If a limit switch fails, a machine column of about 1000 kg rolling along a bed at 20 m/min must be caught by a polyurethane buffer, 50 mm in diameter, and this part holds that buffer. It stands on a steel foot 66 mm long and 50 mm wide; from the foot's outer end and top face as datum, the heads of two M10 screws begin at 42 mm, and the buffer's axis runs 67 mm above the top face, pointing along the foot toward the middle of the bed, with an M10 stud 14 mm long. The buffer passes on up to 12 kN, and with one at each end of the machine 120 are needed a year.

The part is a post bent by one force. At its root the moment is 12,000 N x 67 mm = 804 N m. A bar 50 mm wide and 30 mm thick has a section modulus of 7500 mm³, so the stress is 107 MPa, under half the yield of S235.

The 50 mm width matches the buffer and the foot. With its back flush with the foot's outer end, the 30 mm thickness leaves 12 mm to the screw heads for the weld and a key.

I saw it from flat bar, 130 mm long, and weld it upright on the foot. It runs 38 mm past the buffer's rim, which the load does not ask for. The M10 thread is 17 mm deep for the 14 mm stud, so the buffer seats on its face before the stud bottoms; the tap drill stops inside the bar. The finished weldment is blackened.

CAD program (build123d, mm):

```python
"""X stop."""

from build123d import *

X, Y, Z = Vector(1, 0, 0), Vector(0, 1, 0), Vector(0, 0, 1)
CENTRE = [(0, 0)]
PITCH = {3: 0.5, 4: 0.7, 5: 0.8, 6: 1, 8: 1.25, 10: 1.5, 12: 1.75, 24: 3}
TAP_DRILL = {3: 2.5, 4: 3.3, 5: 4.2, 6: 5, 8: 6.8, 10: 8.5, 12: 10.2, 24: 21}
X_STOP = (30, 50, 130)
X_STOP_FOOT = (66, 50, 20)
BUFFER_X = 87
BUFFER_STUD = 14


def at(x=0, y=0, z=0, up=Z, along=None):
    """A frame at (x, y, z): its z points up, its x along."""
    along = along if along is not None else Y if abs(up.X) > 0.9 else X
    return Location(Plane((x, y, z), x_dir=along, z_dir=up))


def block(xs, ys, zs, mode=Mode.ADD):
    """A box between limits; a single number is a size about the origin."""
    spans = [span if isinstance(span, tuple) else (-span / 2, span / 2) for span in (xs, ys, zs)]
    with Locations(tuple(sum(span) / 2 for span in spans)):
        Box(*(abs(span[1] - span[0]) for span in spans), mode=mode)


def boss(d, z0, z1, points=CENTRE, face=Location(), mode=Mode.ADD):
    with Locations(*[face * Pos(u, v, (z0 + z1) / 2) for u, v in points]):
        Cylinder(d / 2, abs(z1 - z0), mode=mode)


def holes(face, points, d, depth):
    boss(d, -depth, 0, points, face, Mode.SUBTRACT)


def tapped(face, points, size, depth):
    """Blind threads; the tap drill runs on three pitches."""
    holes(face, points, size, depth)
    holes(face, points, TAP_DRILL[size], depth + 3 * PITCH[size])


thickness, width, length = X_STOP
with BuildPart() as part:
    block((0, thickness), width, (0, length))
    tapped(at(thickness, 0, BUFFER_X - X_STOP_FOOT[2], X), CENTRE, 10, BUFFER_STUD + 3)

result = part.part
```
